Datum: the pivot's axis, in the middle of the support.

- A floating brush deck rocks by 5.5° on two plastic journals, 5 mm thick. Each lies in an open half bearing, 2.4 mm wide, whose top face is level with the axis. This part keeps the journal in it.
- The journal has an 8 mm shoulder 3.5 mm to the inner side, and ends 3 mm to the outer side.
- A screw post for a 2.9 mm screw stands 8.5 mm behind the axis, its top also level with the axis.
- Load: 10 N upward, from a knock while the robot lies on its back. In use the lowered deck rests on a rib of the chassis, 24 mm ahead of the axis. Its centre of gravity lies roughly 18 mm further ahead, so its weight of some 2.3 N lifts each journal by about 1 N. Only when the floor raises the deck do the journals bear downward.
- Dusty, no grease. The deck has to come out for repair.
- Two per robot, 120,000 a year.

One screw is enough, as the cap holds down only about 1 N in use, a tenth of the knock. The half bearing below takes the load when the floor raises the deck. The cap is a small flat strap, 2.2 mm thick, with an arch over the journal. It is moulded in acetal, which slides dry on the journal and stays tough.

The arch has a 5.25 mm bore, so the deck rocks freely, and about 2 mm of wall. The strap is 6.6 mm wide, which leaves 0.2 mm to the journal's shoulder.

It is weakest across the screw hole, where 3.4 mm of width remains. There 10 N × 8.5 mm over 2.7 mm³ gives 31 MPa, about half of acetal's strength.

The underside is flat and level with the axis, so the cap sits on the half bearing and the post at once and can't pinch the journal. It is symmetrical from side to side and fits left and right.

The model, in CadQuery:

```python
"""Pivot cap. The pivot's axis runs along x at y = -38, z = 32, and the middle of the support is at x = 0; y points forward, z up."""

import cadquery as cq

CLEAR = 3.2
DECK_PIVOT = (-38, 32)
CAP_SCREW_Y = -46.5


def rod_x(at, d, x0, x1):
    """A round rod of diameter d along x, from x0 to x1."""
    return cq.Workplane("YZ", origin=(x0, *at)).circle(d / 2).extrude(x1 - x0)


def make_pivot_cap():
    y, z = DECK_PIVOT
    y0, y1 = CAP_SCREW_Y - 3.5, y + 4.8
    plate = (
        cq.Workplane("XY", origin=(0, (y0 + y1) / 2, z))
        .rect(6.6, y1 - y0)
        .extrude(2.2)
        .edges("|Z")
        .fillet(1)
    )
    sides = cq.Workplane("XY", origin=(0, -30, z)).rect(6.6, 60).extrude(6, taper=1)
    saddle = rod_x(DECK_PIVOT, 9.2, -4, 4).intersect(sides)
    screw_hole = cq.Workplane("XY", origin=(0, CAP_SCREW_Y, z)).circle(CLEAR / 2).extrude(3)
    return plate.union(saddle).cut(rod_x(DECK_PIVOT, 5.25, -4, 4)).cut(screw_hole)


result = make_pivot_cap()
```
